On one side of a welding robot's wrist, motor leads cross the bending joint in a flat spiral. They need a cover against spatter and knocks.

Datum: the joint's axis, on the cheek's flat face; y runs rearward, z up (mm).

- The cheek is 188 high, with a round front of radius 94 about the axis and a straight end at y 352, corners R30.
- M4 threads: 87 from the axis at 145° and 215°; at z ±87 for y 20, 130 and 235; and at y 345, z ±50.
- A 1 mm rubber gasket, 11.5 wide, lies along the cheek's edge.
- Leads and clips stand up to 35 off the cheek as far back as y 170, within 78 of the axis's height. They drop through a window at y 232 to 312.
- The cover may stand 70 off the cheek.
- It comes off for service of the leads.

400 a year.

A closed shell with a thick rim and thin top is simple to cast, and 400 a year doesn't pay for a metal mould. So it's sand-cast in A356, which keeps weight off the wrist, and only the rim is faced. The walls have 1.5° of draft.

The shell is 46 mm high with a 6 mm top, so 40 mm is free inside for the 35 mm of leads and clips. The rim is 11.5 mm wide, like the gasket, and holds the screws.

The leads drop through the window at the rear, so no height is needed there. From y 245 the top slopes down to 9 mm at the end. This gives two kinds of screw seat: 29 mm above the rim for the eight along the edge, and 5 mm for the two at the low end. All the heads lie sunk in counterbores, out of the way of knocks. The outer edge is rounded against knocks, but from y 245 the slope cuts into the rounding, and over the last 45 mm and along the low end none of it is left. The corner must be broken in fettling along the whole slope, on both sides and at the low end.

CAD program (CadQuery, mm):

```python
"""Cable cover. Its rim lies on z = 0, and z points away from the cheek; the brief's y is x here, and its z is -y.
Side -1 is this cover, side 1 the gear cover on the wrist's other side."""

import math
import cadquery as cq


def polar(r, angle, about=(0, 0)):
    return about[0] + r * math.cos(math.radians(angle)), about[1] + r * math.sin(math.radians(angle))


DRAFT = 1  # degrees; this cover's walls have 1.5 times as much
CLEAR = {3: 3.4, 4: 4.5, 5: 5.5, 6: 6.6, 8: 9, 10: 11, 12: 13.5, 16: 17.5, 20: 22}
BOX_H = 188
CHEEK_Y = {1: 402, -1: 352}  # rear ends: gear side, cable side
COVER_H, COVER_R, COVER_RIM, COVER_WALL = 46, 22, 11.5, 6
COVER_SLOPE = ((245, COVER_H), (CHEEK_Y[-1], 9))  # the cable cover runs out toward the rear
RIM_R = BOX_H / 2 - 7
RIM_SCREWS = [polar(RIM_R, 145), polar(RIM_R, 215), *((y, s * RIM_R) for y in (20, 130, 235) for s in (1, -1))]
END_SCREWS = [(CHEEK_Y[-1] - 7, 50), (CHEEK_Y[-1] - 7, -50)]
COVER_SEAT, COVER_LOW_SEAT = 29, 5


def cheek_outline(side, inset=0):
    r, end, corner = BOX_H / 2 - inset, CHEEK_Y[side] - inset, 30 - inset
    return (
        cq.Workplane("XY")
        .moveTo(0, -r)
        .lineTo(end - corner, -r)
        .tangentArcPoint((end, corner - r), relative=False)
        .lineTo(end, r - corner)
        .tangentArcPoint((end - corner, r), relative=False)
        .lineTo(0, r)
        .threePointArc((-r, 0), (0, -r))
        .close()
    )


def cover_body(inset, wall):
    (y0, z0), (y1, z1) = COVER_SLOPE
    fall = (z0 - z1) / (y1 - y0)
    slope = (
        cq.Workplane("XZ")
        .polyline([(y0 - 30, z0 + 30 * fall - wall), (y1 + 3, z1 - 3 * fall - wall), (y1 + 3, 2 * z0)])
        .close()
        .extrude(BOX_H, both=True)
    )
    return (
        cheek_outline(-1, inset)
        .extrude(COVER_H - wall, taper=1.5 * DRAFT)
        .faces(">Z")
        .edges()
        .fillet(COVER_R - wall - inset / 2)
        .cut(slope)
    )


def cover_holes(cover, spots, seat):
    return (
        cover.copyWorkplane(cq.Workplane("XY", origin=(0, 0, COVER_H)))
        .pushPoints(spots)
        .cboreHole(CLEAR[4], 7.5, COVER_H - seat)
    )


def make_cable_cover():
    cover = cover_body(0, 0).cut(cover_body(COVER_RIM, COVER_WALL))
    cover = cover_holes(cover, RIM_SCREWS, COVER_SEAT)
    return cover_holes(cover, END_SCREWS, COVER_LOW_SEAT)


result = make_cable_cover()
```
